Panels are pushed onto a stud welding table over its front edge, and this piece is the surface they cross first. It must not scratch them, and no welding current may pass through it into the bed.

It lies on a bar 35 wide and 2,400 long. Measure from the bar's centre line and top. M6 screws go down through the bar into threads below, at x 0, ±580 and ±1160. The table's surface is 15 above the bar. The next surface strip starts 34 behind the centre line, and M6 clamp screws must slide along between the two. The plank under that strip is level with the bar and begins 18.5 behind the line. A trim butts against the front at 18 ahead, its top 3.5 below the table.

The load is the heaviest panel, a steel plate of 2,400 x 1,650 x 10 and 311 kg, resting on the edge as it is pushed on. Spatter falls on it. One per machine, 60 a year.

An insulating surface that stands hot spatter and sliding steel suggests phenolic laminate. It is stocked as strip, so it only needs sawing, bevelling, drilling and countersinking.

The section is 45 x 15 mm. It runs from 18 mm ahead of the screw line, where the trim butts, to 27 mm behind it. That leaves a gap of 7 mm to the next strip, enough for an M6 screw to slide. The rear edge passes the bar by 9.5 mm and rests on the plank behind.

As the strip is carried over nearly its whole width, the panel's 3,050 N only presses on it and does not bend it. Five M6 countersunk screws hold it to the bar and what lies below. Their 90° seats are 17.4 mm wide at the surface, so that the 13.4 mm heads lie 2 mm deep, with 9.3 mm of laminate under them. The heads are metal, and their screws run down into the bed. In seats 13.4 mm wide they would lie flush, and a panel that rests on them while it is welded would lead current there. The end screws sit 40 mm from the ends.

The strip stands 3.5 mm above the trim, and a panel that comes in low would run against a square front edge. A bevel of 4 mm at 45° along that top edge starts 0.5 mm below the trim's top, so the panel rides up it.

The model, in CadQuery:

```python
"""Edge strip."""

import cadquery as cq

CLEAR = {3: 3.4, 4: 4.5, 5: 5.5, 6: 6.6, 8: 9}
BEARER_XS = (-1160, -580, 0, 580, 1160)
TABLE_X = 1200
STRIP_T = 15
HEAD_DEEP = 2  # the screws' heads lie so far below the panels, and take no current from them
FRONT_BEVEL = 4  # reaches below the top of the trim, which is 3.5 down

ys = (-18, 27)
screws = BEARER_XS

board = (
    cq.Workplane("XY", origin=(0, ys[0], 0))
    .box(2 * TABLE_X, ys[1] - ys[0], STRIP_T, centered=(True, False, False))
    .faces(">Z")
    .edges("<Y")
    .chamfer(FRONT_BEVEL)
    .faces(">Z")
    .workplane(origin=(0, 0, STRIP_T))
    .pushPoints([(x, 0) for x in screws])
    .cskHole(CLEAR[6], 2 * (6.72 + HEAD_DEEP), 90)  # at 90 degrees the radius grows by as much as the depth
)

result = board
```
